Carries the rotor of a 6000 rpm servo motor. Positions in mm behind the mounting face:
- Pulley: 12.69 mm, from −30.2; key 3.18 mm square, 19.5 mm long, flush with the end.
- Front bearing: bore 15 mm, 3.5 to 14.5, held by a 15 × 1 mm circlip in front.
- Magnet spacer: 35 to 37, hole 21.1 mm with a flat 9.55 mm from the axis.
- Rotor core: bore 18 mm, 37 to 62, pressed on from the rear.
- Rear bearing: bore 12 mm, 80 to 88.
- Encoder hub: bore 8 mm, 104.5 to 112; set screw at 109.
- Spacer and hub must be clocked to the key.
- Loads: 200 N across at the front end, 80 N along, 1.9 N m.
- 5,000 a year.

The parts go on from both ends, so the diameters fall both ways from a 21 mm collar. That is plain turning in C45, with the seats ground between the centre holes.

The collar backs the front bearing at 14.5 mm and stops the core at 37 mm. The core's seat is 18.03 mm; 0.03 mm of interference holds far more than 1.9 N m. A 15 mm neck behind it stops the rear bearing.

Belt pull stresses the shaft most at the step behind the 12.69 mm end: 200 × 31.2/201 = 31 MPa, low for this steel even with a notch. The circlip groove, 14.3 mm across, sees 23 MPa.

The keyway is 1.8 mm deep. In line with it lie two flats, 1 mm deep on the collar for the spacer and 0.5 mm on the 7.99 mm stub for the set screw. All three are milled in one set-up, so their angles agree.

The part in CadQuery (millimetres):

```python
"""Shaft."""

import math
import cadquery as cq

SHAFT_D, SHAFT_OUT = 12.69, 30.2
KEY_W = 3.18
KEYWAY_DEPTH, KEYWAY_L = 1.8, 23
FLANGE_T = 8
HOUSING_L = 79.5
PLATE_T = 7
FRONT_BEARING, REAR_BEARING = (15, 35, 11, 21.4), (12, 28, 8, 17.1)
FRONT_BEARING_AT, REAR_BEARING_AT = 3.5, 80
SHAFT_CLIP_GROOVE_D = 14.3
SHAFT_CLIP_GROOVE_W = 1.1
STACK_AT, STACK_L = 37, 25
SPACER_T = 2
FRONT_JOURNAL_D, REAR_JOURNAL_D, STUB_D = 15.005, 12.005, 7.99  # k5, k5 and g5
COLLAR_D, CORE_SEAT_D, NECK_D, TAIL_D = 21, 18.03, 15, 10
JOURNAL_AT, SHAFT_CHAMFER, STUB_FLAT, FLAT_L, COLLAR_FLAT = 1, 0.4, 0.5, 6, 1
CENTRE_D, CENTRE_PILOT_D, CENTRE_DEPTH = 3.2, 2, 4
BOARD_AT = 5.5
BOARD_T = 1.6
BOARD_TOP = BOARD_AT + BOARD_T
HEAD_H = 1
DISC_GAP = 0.9
HUB_AT = BOARD_TOP + HEAD_H + DISC_GAP
HUB_L = 8.5
HUB_ROOM = 0.8
PLATE_AT = FLANGE_T + HOUSING_L
PLATE_BACK = PLATE_AT + PLATE_T
FRONT_BEARING_END = FRONT_BEARING_AT + FRONT_BEARING[2]
REAR_BEARING_END = REAR_BEARING_AT + REAR_BEARING[2]
CORE_AT, CORE_L = STACK_AT, STACK_L
STUB_AT = PLATE_BACK + HUB_AT
SHAFT_END = STUB_AT + HUB_L
KEY_FLOOR = SHAFT_D / 2 - KEYWAY_DEPTH
SHAFT_STEPS = [  # diameter, from, to
    (SHAFT_D, -SHAFT_OUT, JOURNAL_AT),
    (FRONT_JOURNAL_D, JOURNAL_AT, FRONT_BEARING_END),
    (COLLAR_D, FRONT_BEARING_END, CORE_AT),
    (CORE_SEAT_D, CORE_AT, CORE_AT + CORE_L),
    (NECK_D, CORE_AT + CORE_L, REAR_BEARING_AT),
    (REAR_JOURNAL_D, REAR_BEARING_AT, REAR_BEARING_END + 1),
    (TAIL_D, REAR_BEARING_END + 1, STUB_AT - HUB_ROOM),
    (STUB_D, STUB_AT - HUB_ROOM, SHAFT_END),
]


def slope(angle):
    return math.tan(math.radians(angle))


def shaft_outline(steps, edge=SHAFT_CHAMFER):
    """The turned outline as (r, z): each step is chamfered where it stands over its neighbour."""
    points = []
    for k, (d, start, end) in enumerate(steps):
        before = steps[k - 1][0] if k else 0
        after = steps[k + 1][0] if k + 1 < len(steps) else 0
        points += [(d / 2 - edge, start), (d / 2, start + edge)] if before < d else [(d / 2, start)]
        points += [(d / 2, end - edge), (d / 2 - edge, end)] if after < d else [(d / 2, end)]
    return points


def centre_hole(face, way):
    cone = (CENTRE_D - CENTRE_PILOT_D) / 2 / slope(30)
    points = [(CENTRE_D / 2, 0), (CENTRE_PILOT_D / 2, cone), (CENTRE_PILOT_D / 2, CENTRE_DEPTH), (0, CENTRE_DEPTH + CENTRE_PILOT_D / 2 * slope(31))]
    return [(r, face + way * z) for r, z in points]


shaft = (
    cq.Workplane("XZ")
    .polyline([*reversed(centre_hole(-SHAFT_OUT, 1)), *shaft_outline(SHAFT_STEPS), *centre_hole(SHAFT_END, -1)])
    .close()
    .revolve(360, (0, 0), (0, 1))
)

clip_groove = (
    cq.Workplane("XY", origin=(0, 0, FRONT_BEARING_AT - SHAFT_CLIP_GROOVE_W))
    .circle(COLLAR_D / 2)
    .circle(SHAFT_CLIP_GROOVE_D / 2)
    .extrude(SHAFT_CLIP_GROOVE_W)
)
keyway = (
    cq.Workplane(cq.Plane(origin=(0, KEY_FLOOR, -SHAFT_OUT), xDir=(0, 0, 1), normal=(0, 1, 0)))
    .slot2D(2 * KEYWAY_L, KEY_W)
    .extrude(KEY_W)
)
# flats in line with the keyway, which clock the magnet spacer and the encoder's hub
collar_flat = cq.Workplane("XY", origin=(0, COLLAR_D / 2 - COLLAR_FLAT, CORE_AT - SPACER_T)).box(
    COLLAR_D, COLLAR_D, SPACER_T, centered=(True, False, False)
)
stub_flat = cq.Workplane("XY", origin=(0, STUB_D / 2 - STUB_FLAT, SHAFT_END - FLAT_L)).box(
    STUB_D, STUB_D, FLAT_L, centered=(True, False, False)
)

result = shaft.cut(clip_groove).cut(keyway).cut(collar_flat).cut(stub_flat)
```
